Needed: the middle one of three concentric shafts that carry drive through a robot's forearm. Distances run forward from the rear face of its driving gear. The gear's hub covers 0 to 32, with a splined bore at 0 to 16 and a plain 45 mm bore after it. A 45 × 58 × 7 ball bearing follows at 32 to 39. The front end drives an internal spline, 49 mm nominal with module 1 teeth, lying from 945 to 967, and must be free to slide in it. Outside is a tube with a 55 mm bore. Inside runs a 25 mm shaft, whose 20 × 32 × 7 bearing sits at 9 to 16 with a 35 mm seal behind it. Its front end carries a 27 mm coupling, at 921 to 967, which goes in with it from behind. Torque peaks at 85 N m, speed at about 2,000 rpm. The rear end runs beside greased gears. Yearly need: 300.

Room between the neighbours allows a tube of 50 outside and 30 inside, with 2.5 mm clear on both sides, and 1.5 mm round the inner shaft's coupling. Over that length stiffness matters more than strength: 85 N m winds it up by about 0.1°. Its first whirling speed is near 8,000 rpm, four times what it runs at.

It is turned from 42CrMo4, and a spline is hobbed at each end with a neck for the hob to run out. The rear spline's tip is 44.8, just under the 45 journal, so the bearing slides over it up to the shoulder at 39. The gear follows, and a snap ring holds it. The front spline is 24 long in a 22 mm hub and is left free, which takes up length errors.

The rear end is bored out for the inner shaft's bearing, snap ring and seal. The weakest ring in full torque is the hob's neck, 40.3 outside and up to 32 inside, at about 11 MPa.

CAD program (build123d, mm):

```python
"""Bend shaft."""

import math
from collections import namedtuple
from build123d import *

CUT = Mode.SUBTRACT
PITCH = {2.5: 0.45, 3: 0.5, 4: 0.7, 5: 0.8, 6: 1, 8: 1.25, 10: 1.5, 12: 1.75, 16: 2, 20: 2.5}
TAP_RUN_OUT = 2.5
Gear = namedtuple("Gear", "module teeth start end bore key profile")
Shaft = namedtuple("Shaft", "plane tail race length bearing seal tube nose")
Groove = namedtuple("Groove", "d face way")


def polar(radius, angle):
    return radius * math.cos(math.radians(angle)), radius * math.sin(math.radians(angle))


def box(u0, u1, v0, v1, corner=0):
    return [(u0, v0, corner), (u1, v0, corner), (u1, v1, corner), (u0, v1, corner)]


FOREARM_REACH = 1090
SEAT_OVER = 0.01
TAPER_BEARINGS = {"32004": (20, 42, 15), "32910": (50, 72, 15), "32912": (60, 85, 17)}
BEARINGS = {"6005": (25, 47, 12), "6804": (20, 32, 7), "6809": (45, 58, 7), "6814": (70, 90, 10), "6820": (100, 125, 13),
            "3004": (20, 42, 16), "NKI25": (25, 38, 20), **TAPER_BEARINGS}
SNAP_RINGS = {20: (19.2, 1.75, 1.2), 45: (43.8, 2.3, 1.5), 70: (68.2, 2.8, 2),  # series SW for shafts and SB for bores: groove, height, thickness
              32: (33.2, 2.3, 1.5), 42: (43.2, 2.3, 1.5), 58: (59.2, 2.3, 1.5), 85: (86.8, 3.4, 2.5), 90: (91.8, 3.4, 2.5)}
GROOVE_PLAY = 0.1
PRESSURE_ANGLE = 20
WHEEL_WIDTH = 16
BACKLASH = 0.08  # off the thickness of each spline tooth, at the pitch circle
SPLINE_MODULE = 1
HOB_RUN_OUT = 11.5
SPLINE_PLAY = {19: (0.1, 0.03), 20: (0.1, 0.03), 45: (0.2, 0.05), 49: (0.2, 0.06), 70: (0.25, 0.06)}  # room for hardening: off the shaft's tip diameter, and at each flank
TWIST_PLANE = -82
BEND_PLANE = -59


def spline(d, start=0, end=0):
    return Gear(SPLINE_MODULE, d // SPLINE_MODULE - 2, start, end, d - 3 * SPLINE_MODULE, None, None)


def spline_tip(d):
    return (d - SPLINE_PLAY[d][0]) / 2


def housed(size):
    """Bore and depth of the seat for a bearing's outer ring (M7)."""
    return BEARINGS[size][1] - SEAT_OVER, BEARINGS[size][2]


def journal(d):
    """Radius of a shaft under a bearing's inner ring or a keyed hub (k5)."""
    return (d + SEAT_OVER) / 2


QUILL_END = 204
QUILL_SPLINE = 49
SPINDLE_SPLINE = 19
SPLINE_LENGTH = 22
SPLINE_FLOAT = 2
BEND_SHAFT = Shaft(BEND_PLANE, 4, 32, FOREARM_REACH - QUILL_END + SPLINE_LENGTH - BEND_PLANE, "6809", (50, 60, 7), (50, 30), (QUILL_SPLINE, SPLINE_LENGTH + SPLINE_FLOAT))
TWIST_SHAFT = Shaft(TWIST_PLANE, 4, 32, FOREARM_REACH - QUILL_END - SPLINE_FLOAT - TWIST_PLANE, "6804", (25, 35, 7), (25, 0), (SPINDLE_SPLINE, SPLINE_LENGTH))


def wheel_groove(shaft):
    return Groove(BEARINGS[shaft.bearing][0], 0, -1)


def race_groove(shaft, plane=0):
    """The groove behind a long shaft's bearing, in the piece round it, whose sizes count from plane."""
    return Groove(BEARINGS[shaft.bearing][1], shaft.plane + shaft.race - plane, -1)


def shaft_splines(shaft):
    return spline(BEARINGS[shaft.bearing][0], -shaft.tail, WHEEL_WIDTH - 1), spline(shaft.nose[0], shaft.length - shaft.nose[1], shaft.length)


def run_out(teeth, way):
    """The neck that the hob runs out into, ahead of a spline or behind it: across, from, to."""
    edge = teeth.end if way > 0 else teeth.start
    return teeth.module * (teeth.teeth - 2.7), *sorted((edge, edge + way * HOB_RUN_OUT))


def shaft_necks(shaft):
    return [run_out(teeth, way) for teeth, way in zip(shaft_splines(shaft), (1, -1))]


def shaft_section(shaft, inner=None):
    """Half section of a long shaft; a tube houses the seal and the bearing of the shaft inside it."""
    (d, _, width), body, bore, nose = BEARINGS[shaft.bearing], shaft.tube[0] / 2, shaft.tube[1] / 2, spline_tip(shaft.nose[0])
    shoulder, neck = shaft.race + width, shaft.length - shaft.nose[1] - HOB_RUN_OUT
    outside = [(spline_tip(d), -shaft.tail, -0.4), (spline_tip(d), WHEEL_WIDTH), (journal(d), WHEEL_WIDTH + 2), (journal(d), shoulder), (body, shoulder),
               (body, neck - (body - nose)), (nose, neck), (nose, shaft.length, -1), (bore, shaft.length)]
    if not inner:
        return [*outside, (bore, -shaft.tail)]
    (race, deep), mouth, step = housed(inner.bearing), inner.seal[1] / 2, inner.seal[2] + 1 - shaft.tail
    floor = race_groove(inner, shaft.plane).face + deep
    return [*outside, (bore, floor), (race / 2, floor), (race / 2, step, -0.4), (mouth, step), (mouth, -shaft.tail, -0.8)]


def outline(points):
    """A polygon; a corner's third number rounds it (+) or chamfers it (-)."""
    with BuildSketch() as sketch:
        with BuildLine():
            Polyline(*(p[:2] for p in points), close=True)
        make_face()
        for u, v, size in (p for p in points if len(p) > 2 and p[2]):
            corner = sketch.vertices().sort_by_distance((u, v, 0))[0]
            fillet(corner, size) if size > 0 else chamfer(corner, -size)
    face = sketch.face()
    return face if face.normal_at().Z > 0 else -face


def turned(section, plane=Plane.XY, mode=Mode.ADD):
    """Revolves a half section (radius, height) about a plane's normal."""
    face = outline(section) if isinstance(section, list) else section
    return revolve(plane.location * (Plane.XZ * face), Axis(plane.origin, plane.z_dir), mode=mode)


def groove_span(groove):
    return sorted((groove.face, groove.face + groove.way * (SNAP_RINGS[groove.d][2] + GROOVE_PLAY)))


def grooves(*cuts, plane=Plane.XY):
    for groove in cuts:
        floor = SNAP_RINGS[groove.d][0] / 2
        turned(box(floor, groove.d - floor, *groove_span(groove)), plane, CUT)


def core_drill(holes):
    """Size and full depth of the drill that opens a hole."""
    if holes.kind == "tap":
        return round(holes.d - PITCH[holes.d] + 0.01, 1), holes.depth + TAP_RUN_OUT * PITCH[holes.d]
    if holes.kind == "ream":
        return holes.d - 0.2, holes.depth + 1
    return holes.d, holes.depth


def drill(*patterns):
    """Cuts patterns of holes, with their counterbores and drill points."""
    tools = []
    for holes in patterns:
        d, deep = core_drill(holes)
        full = deep if holes.kind == "ream" else holes.depth
        mouth = [(holes.sunk[0] / 2, 0), (holes.sunk[0] / 2, -holes.sunk[1]), (holes.d / 2, -holes.sunk[1])] if holes.sunk else [(holes.d / 2, 0)]
        step = [(holes.d / 2, -full), (d / 2, -full)]
        point = [(d / 2, -deep), (0, -deep - d / 2 / math.tan(math.radians(holes.point / 2)))]
        tool = turned(list(dict.fromkeys([(0, 0), *mouth, *step, *point])), mode=Mode.PRIVATE).solid()
        tools += [holes.plane.location * Pos(*p) * tool for p in holes.points]
    add(tools, mode=CUT)


def half_tooth(module, teeth, radius):
    """Half the angle that an involute tooth covers at a radius."""
    pitch = module * teeth / 2
    base = pitch * math.cos(math.radians(PRESSURE_ANGLE))

    def involute(r):
        roll = math.acos(min(base / r, 1))
        return math.tan(roll) - roll
    return math.degrees((math.pi * module / 2 - BACKLASH) / (2 * pitch) + involute(pitch) - involute(radius))


def cut_teeth(gear):
    """Involute teeth, with one of them on +x."""
    pitch = gear.module * gear.teeth / 2
    root, tip, middle = pitch - 1.25 * gear.module, pitch + gear.module + 0.1, 180 / gear.teeth
    start = max(root, pitch * math.cos(math.radians(PRESSURE_ANGLE)))
    left, right = ([polar(r, side * (middle - half_tooth(gear.module, gear.teeth, r))) for r in (root, start, (start + tip) / 2, tip)] for side in (1, -1))
    with BuildSketch(mode=Mode.PRIVATE) as gap:
        with BuildLine():
            for flank in (left, right):
                ThreePointArc(*flank[1:])
                if start > root:
                    Line(*flank[:2])
            Line(left[0], right[0])
            Polyline(left[3], (tip + 1, 0), right[3])
        make_face()
    extrude([Pos(0, 0, gear.start) * Rot(0, 0, middle * (2 * k + 1)) * gap.face() for k in range(gear.teeth)], gear.end - gear.start, dir=(0, 0, 1), mode=CUT)


def cut_spline(teeth, neck, start, end):
    turned(box(neck / 2, neck, start, end), mode=CUT)
    cut_teeth(teeth)


shaft = BEND_SHAFT
inner = TWIST_SHAFT
holes = None

with BuildPart() as part:
    turned(shaft_section(shaft, inner))
    grooves(wheel_groove(shaft), *([race_groove(inner, shaft.plane)] if inner else []))
    for teeth, neck in zip(shaft_splines(shaft), shaft_necks(shaft)):
        cut_spline(teeth, *neck)
    if holes:
        drill(holes)

result = part.part
```
